The shoulder motor of a teaching arm runs hot, and its barrel's cover has to bring in cooling air. A 40 x 40 x 10 mm fan with holes on a 32 mm square hangs under the cover on a Ø68 sheet plate 1.5 mm thick, 3 mm off the plate's middle, away from the tube. Four M3 x 8 screws hold it through its 3 mm ears; it must draw outside air only. The barrel is Ø90 outside and Ø84 inside. Its rim is level beyond 29 mm from the axis towards the tube, then slopes down 33 mm to 36 mm on the far side; its bore has three 1 mm pockets at 0 and ±105°, 12.9 mm below the rim, for a snap hold. Two slots through its wall, 12 mm wide and 5.5 mm high, must stay open; they are at ±54°, with their middles 22.5 mm below the highest rim. Plugs on the board below reach to 13.4 mm under the highest rim. A wire bundle 5 mm across leaves at 128°, 5 mm above the rim there, and is tied to a post 6.8 mm wide that stands inward from the barrel's wall just below it. People pull the cover off by hand, with the fan on it. 100 a year.

Fan and cover come off together, so the fan hangs from the cover's inner face. The piece is printed in PETG filament, lying on its flat outer face, and the fan mount grows upwards from there without supports.

Twenty Ø4.5 vents on a 12 mm triangular grid give 20 x 15.9 = 318 mm² of inlet. They spread wider than the fan's 38 mm bore, so a Ø68 wall, 1.8 mm thick, surrounds them all and leaves a chamber 3.6 mm high. The sheet plate closes its underside, and the fan can then draw only through the vents.

Four Ø6.8 posts carry threaded inserts in Ø4 holes 4.5 mm deep, which leaves 1.5 mm of outer skin unbroken. The fan's back ends 17.5 mm below the outer face. That face slants up 12° towards the tube, over the plugs.

A sloping skirt with three 0.6 mm barbs holds the cap, and an open notch frees the wires.

The part in CadQuery (millimetres):

```python
"""Vented cap.

The origin is where the barrel's axis meets the slanted outer face, 3.5 mm above the highest rim. +X rises towards the tube,
and the inside lies towards -Z, so the part is turned over for printing. Only cap_body() is drawn from the highest rim, with Z along the barrel's axis.
"""

import math
import cadquery as cq

BARREL_D = 90
BARREL_WALL = 3
BARREL_R, BORE_R = BARREL_D / 2, BARREL_D / 2 - BARREL_WALL
SLOTS = ((54, 22.5, 12), (-54, 22.5, 12))  # in the barrel's wall: angle, drop below the highest rim, width
SLOT_H = 5.5
PRINT_PLAY = 0.5  # on the diameter, where a print slides over another piece
CAP_RISE, CAP_SLANT, CAP_CHAMFER = 3.5, 12, 7.5
RIM_HIGH_X, RIM_LOW_X, RIM_DROP, RIM_BEND = 29, -36, 33, 20
NOTCH_ANGLE, NOTCH_W, NOTCH_H = 128, 10, 10
VENT_D, VENT_PITCH, VENT_SHIFT = 4.5, 12, -3
VENT_ROWS = {0: (-2, -1, 0, 1), 1: (-1.5, -0.5, 0.5, 1.5), 2: (-1, 0, 1, 2)}  # pitches along X, by row
CAP_T, LIP_T, LIP_H, LIP_DROP = 2.4, 1.8, 20, 41
BARB_ANGLES, BARB_ARC, BARB_DROP, BARB_L, BARB = (0, 105, -105), 8, 13, 4.4, 0.6
BARB_BACK, LEAD_IN = 30, 0.9  # degrees, so that a hand pulls a cap off; chamfer on skirt and rim
FAN_PITCH = 32
PLENUM_D = 68
PLENUM_H = 3.6
FAN_POST_D = 6.8
FAN_INSERT_L = 4
LIP_R = BORE_R - PRINT_PLAY / 2
CAP_BORE_R = LIP_R - LIP_T
INSERT_HOLE = 4


def rim_level(angle):
    """How far the rim lies below its highest, at that angle from the tube."""
    share = (RIM_HIGH_X - BORE_R * math.cos(math.radians(angle))) / (RIM_HIGH_X - RIM_LOW_X)
    return -RIM_DROP * min(max(share, 0), 1)


def above_rim(z):
    """All that lies above the parting of barrel and cap."""
    return (
        cq.Workplane("XZ")
        .polyline([(BARREL_R + 1, z + 30), (-BARREL_R - 1, z + 30), (-BARREL_R - 1, z - RIM_DROP),
                   (RIM_LOW_X, z - RIM_DROP), (RIM_HIGH_X, z), (BARREL_R + 1, z)])
        .close()
        .extrude(BARREL_R + 1, both=True)
        .edges("|Y")
        .filter(lambda e: RIM_LOW_X - 1 < e.Center().x < RIM_HIGH_X + 1)
        .fillet(RIM_BEND)
    )


CAP_FACE = cq.Plane(
    origin=(0, 0, CAP_RISE),
    xDir=(math.cos(math.radians(CAP_SLANT)), 0, math.sin(math.radians(CAP_SLANT))),
    normal=(-math.sin(math.radians(CAP_SLANT)), 0, math.cos(math.radians(CAP_SLANT))),
)


def slanted_drum(radius, below_face, edge):
    above_face = (
        cq.Workplane(CAP_FACE)
        .workplane(offset=-below_face)
        .rect(3 * BARREL_D, 3 * BARREL_D)
        .extrude(4 * RIM_DROP)
    )
    return (
        cq.Workplane("XY")
        .cylinder(4 * RIM_DROP, radius)
        .cut(above_face)
        .edges("%ELLIPSE")
        .chamfer(edge)
    )


def cap_body():
    body = slanted_drum(BARREL_R, 0, CAP_CHAMFER).intersect(above_rim(0))
    skirt = (
        cq.Workplane("XY")
        .cylinder(2 * LIP_DROP, LIP_R)
        .intersect(above_rim(-LIP_H))
        .edges("not %LINE")
        .filter(lambda e: e.Center().z < 0)
        .chamfer(LEAD_IN)
        .cut(above_rim(0.5))
    )
    body = body.union(skirt)

    for angle in BARB_ANGLES:
        z = rim_level(angle) - BARB_DROP
        root, tip, back = BORE_R - BARB, BORE_R + BARB, BARB / math.tan(math.radians(BARB_BACK))
        barb = (
            cq.Workplane("XZ")
            .polyline([(root, z + back), (tip, z - back), (tip, z - back - 0.4), (root, z - BARB_L)])
            .close()
            .revolve(BARB_ARC, (0, 0, 0), (0, 1, 0))
            .rotate((0, 0, 0), (0, 0, 1), angle - BARB_ARC / 2)
        )
        body = body.union(barb)

    body = body.cut(slanted_drum(CAP_BORE_R, CAP_T, CAP_CHAMFER - 3.5))

    for angle, drop, width in SLOTS:  # the skirt leaves these slots open
        slot = (
            cq.Workplane("XY")
            .box(2 * BARREL_WALL, width + 2, SLOT_H + 3)
            .translate((BORE_R, 0, -drop))
            .rotate((0, 0, 0), (0, 0, 1), angle)
        )
        body = body.cut(slot)

    notch = (
        cq.Workplane("YZ")
        .center(0, rim_level(NOTCH_ANGLE) - LIP_H)
        .slot2D(2 * (NOTCH_H + LIP_H), NOTCH_W, 90)
        .extrude(BARREL_R + 1)
        .rotate((0, 0, 0), (0, 0, 1), NOTCH_ANGLE)
    )
    return body.cut(notch)


# The slanted face comes to z = 0, which lies on the printer's bed.
cap = cq.Workplane(obj=cap_body().val().moved(cq.Location(CAP_FACE).inverse))

vents = [(VENT_SHIFT + k * VENT_PITCH, row * VENT_PITCH * math.sin(math.radians(60))) for row in range(-2, 3) for k in VENT_ROWS[abs(row)]]
cap = cap.pushPoints(vents).circle(VENT_D / 2).cutBlind(-(CAP_T + 3))

plenum = (
    cq.Workplane("XY", origin=(0, 0, -CAP_T / 2))
    .circle(PLENUM_D / 2)
    .circle(PLENUM_D / 2 - LIP_T)
    .extrude(-CAP_T / 2 - PLENUM_H)
)
fan_posts = (
    cq.Workplane("XY", origin=(VENT_SHIFT, 0, -CAP_T / 2))
    .rarray(FAN_PITCH, FAN_PITCH, 2, 2)
    .circle(FAN_POST_D / 2)
    .extrude(-CAP_T / 2 - PLENUM_H)
)
insert_holes = (
    cq.Workplane("XY", origin=(VENT_SHIFT, 0, -CAP_T - PLENUM_H))
    .rarray(FAN_PITCH, FAN_PITCH, 2, 2)
    .circle(INSERT_HOLE / 2)
    .extrude(FAN_INSERT_L + 0.5)
)

result = cap.union(plenum).union(fan_posts).cut(insert_holes)
```
